A toothed belt, cut open, is closed into a loop where it is fixed to a plotter's slide, and this part is the lid of that joint. The belt is 6.5 mm wide and 1.1 mm thick, with a 2.032 mm pitch.

Its two cut ends arrive from opposite sides, lie under the lid, tooth in tooth on an offcut of the belt, and must come out upward at its middle, so that they can be pulled taut by hand. Four M4 screws sit 8 mm from the middle both along and across the belt. They draw the lid down on metal strips at each side of the belt, 8 mm apart, which set the squeeze. From below, the belt is supported from 4 to 12 mm to each side of the middle. The belt pulls with up to 69 N. Three joints per machine make 6,000 lids a year.

The lid has to stay flat under four screws and let two belt ends through. A square of 1.9 mm 5052-H32 sheet, 24 × 24 mm, does both. At 6,000 a year it is stamped in one go with its holes, and then anodised.

The slot in the middle measures 2.6 mm along the belt and 7 mm across it. Both ends together are 2.2 mm thick and 6.5 mm wide, so they slide while they are pulled taut and still stand upright.

On each side of the slot 10.7 mm of lid remains over the belt, which covers the whole 8 mm that is supported from below. That length holds at least three whole teeth, and at 69 N each carries up to 23 N. The lid bridges only the 8 mm between the strips, so it hardly bows.

The screw holes are 4.1 mm and lie 4.65 mm clear of the slot, measured along the belt. The corners are rounded to 2 mm for the hands that fit it.

CAD program (build123d, mm):

```python
"""Belt connector."""

from build123d import *

GRID = 8
HOLE = 4.1
SHEET = 1.9  # the stock nearest to 2 mm
SHEET_CORNER = 2
CONNECTOR_W = 24
CONNECTOR_SLOT = (2.6, 7, 0.3)  # the belt's ends pass through it: width, length, corner
CONNECTOR_HOLES = [(i * GRID, j * GRID) for i in (-1, 1) for j in (-1, 1)]
length = CONNECTOR_W
width = CONNECTOR_W
holes = CONNECTOR_HOLES
slot = CONNECTOR_SLOT
thickness = SHEET

with BuildPart() as plate:
    with BuildSketch():
        RectangleRounded(length, width, SHEET_CORNER)
        with Locations(*holes):
            Circle(HOLE / 2, mode=Mode.SUBTRACT)
        if slot:
            RectangleRounded(*slot, mode=Mode.SUBTRACT)
    extrude(amount=thickness)

result = plate.part
```
